This plate is screwed to the back of a monitor and forms the moving half of the tilt joint on a wall arm.

- Datum: centre of the face that touches the monitor.
- Monitor holes: M4, on 75 mm and 100 mm squares (VESA MIS-D). One person must be able to hang an 11 kg screen and then fix it.
- The joint's centre is 40 mm in front of the face. A plastic disc bears on the plate's front side, on a sphere of 62 mm radius, between 31 and 33 mm from the axis. A ring made to suit bears on its back.
- A fixed boss, about 12.3 mm across, passes through the middle. The plate must tilt at least 10° each way, stop on the boss, and turn all round.
- The disc's bearing band must never run over an edge.
- Design load: 108 N at the joint's centre.
- Indoors; 20,000 a year.

A pressed sheet gives mounting face and bearing cup in one piece. I use DC01, a drawing steel, 2 mm thick. The cup is about 95 mm wide at its mouth and 19 mm deep at its opening, with a 5 mm radius where it leaves the face.

The opening is 38 mm. Its edge meets the boss at about 11.5° of tilt. At that tilt the edge sweeps to 29.4° off the axis, while the disc's band starts at 30°, so the bearing never runs over it. With a 40 mm opening it would.

Around the cup is a 114 mm disc with four ears for the 100 mm square. The upper ears have slots open at the top, and the upper 75 mm holes are keyholes. The installer puts two screws in the monitor, hangs it by them, then adds the lower two through plain 4.6 mm holes.

The plate is blanked, drawn and pierced, then powder coated all over.

The part in OpenSCAD (millimetres):

```openscad
// Monitor plate.

$fn = 96;
FINE = 192;  // facets of the large radii

VESA = [100, 75];  // VESA MIS-D, for M4
VESA_HOLE = 4.6;
KEYHOLE_D = 9;
KEYHOLE_RISE = 6.5;
PLATE_R = 57;
PLATE_T = 2;
CUP_R = 62;
CUP_CENTRE = 40;
CUP_OPENING = 38;
EAR_FILLET = 18;  // between the ears and the disc
PLATE_HOLES = [for (side = VESA, s = [1, -1]) [s * side / 2, -side / 2]];
KEYHOLES = [for (s = [1, -1]) [s * VESA[1] / 2, VESA[1] / 2]];

function xy(p) = [p[0], p[1]];
function unit(v) = v / norm(v);
function reverse(list) = [for (i = [len(list) - 1 : -1 : 0]) list[i]];

// The shorter arc about c from p to q.
function arc(c, p, q) =
    let (
        start = atan2(p[1] - c[1], p[0] - c[0]),
        end = atan2(q[1] - c[1], q[0] - c[0]),
        sweep = (end - start + 540) % 360 - 180,
        n = ceil(abs(sweep) * $fn / 360)
    )
    [for (i = [0 : n]) c + norm(p - c) * [cos(start + sweep * i / n), sin(start + sweep * i / n)]];

// The rounded corner b of a polygon that runs from a through b to c.
function corner(a, b, c, radius) =
    let (
        u = unit(a - b),
        v = unit(c - b),
        half = acos(u * v) / 2,
        setback = radius / tan(half)
    )
    arc(b + unit(u + v) * radius / sin(half), b + u * setback, b + v * setback);

// The fillet from the disc to the line from p to q, on its left (side 1) or right (side -1).
function foot(p, q, side) =
    let (
        u = unit(q - p),
        n = side * [-u[1], u[0]],
        d = p * n + EAR_FILLET,
        reach = PLATE_R + EAR_FILLET,
        c = d * n + sqrt(reach * reach - d * d) * u
    )
    arc(c, c * PLATE_R / reach, c - EAR_FILLET * n);

// An ear on a counterclockwise polygon through (x, y, corner radius);
// its first and last points lie within the disc.
module outline(points) {
    p = [for (point = points) xy(point)];
    last = len(p) - 1;
    polygon([
        p[0],
        each foot(p[0], p[1], -1),
        for (i = [1 : last - 1]) each corner(p[i - 1], p[i], p[i + 1], points[i][2]),
        each reverse(foot(p[last], p[last - 1], 1)),
        p[last]
    ]);
}

// A disc with two forked ears above and two round ears below.
module plate_outline() {
    x = VESA[0] / 2;
    r = VESA_HOLE / 2;

    circle(PLATE_R, $fn = FINE);
    for (m = [0, 1]) mirror([m, 0, 0]) {
        // upper
        outline([
            [43, 22],
            [x + 8.5, x - 3, 8],
            [x + 8.5, x + 5.5, 3.5],
            [x + r, x + 5.5, 2],
            [x + r, x - r, r - 0.05],
            [x - r, x - r, r - 0.05],
            [x - r, x + 6.5, 2],
            [22, 42]
        ]);
        // lower
        outline([[23, -43], [70.5, -70.5, 7.5], [43, -23]]);
    }
}

// The profile of the plate's face (offset 0) or of its back (offset PLATE_T), from the axis outwards.
function cup_side(offset) =
    let (
        r = CUP_R + offset,
        edge = 2 * PLATE_R,
        lip = 2.5 * PLATE_T - offset,  // radius of the rounded mouth
        lip_x = sqrt(pow(r + lip, 2) - pow(CUP_CENTRE + offset + lip, 2)),
        angle = asin(lip_x / (r + lip)),
        n = ceil(angle * FINE / 360),
        m = ceil(angle * $fn / 360)
    )
    [
        for (i = [0 : n]) let (a = angle * i / n)
            [r * sin(a), CUP_CENTRE - r * cos(a)],
        for (i = [1 : m]) let (a = angle * (1 - i / m))
            [lip_x - lip * sin(a), -offset - lip + lip * cos(a)],
        [edge, -offset]
    ];

module holes() {
    circle(d = CUP_OPENING, $fn = FINE);  // its edge stops the tilt on the fixed boss
    for (p = PLATE_HOLES) translate(p) circle(d = VESA_HOLE);
    for (p = KEYHOLES) translate(p) {
        hull() {
            circle(d = VESA_HOLE);
            translate([0, KEYHOLE_RISE]) circle(d = VESA_HOLE);
        }
        translate([0, KEYHOLE_RISE]) circle(d = KEYHOLE_D);
    }
}

module plate() {
    intersection() {
        rotate_extrude($fn = FINE)
            polygon(concat(cup_side(PLATE_T), reverse(cup_side(0))));
        translate([0, 0, -CUP_R])
            linear_extrude(height = 2 * CUP_R)
                difference() {
                    plate_outline();
                    holes();
                }
    }
}

plate();
```
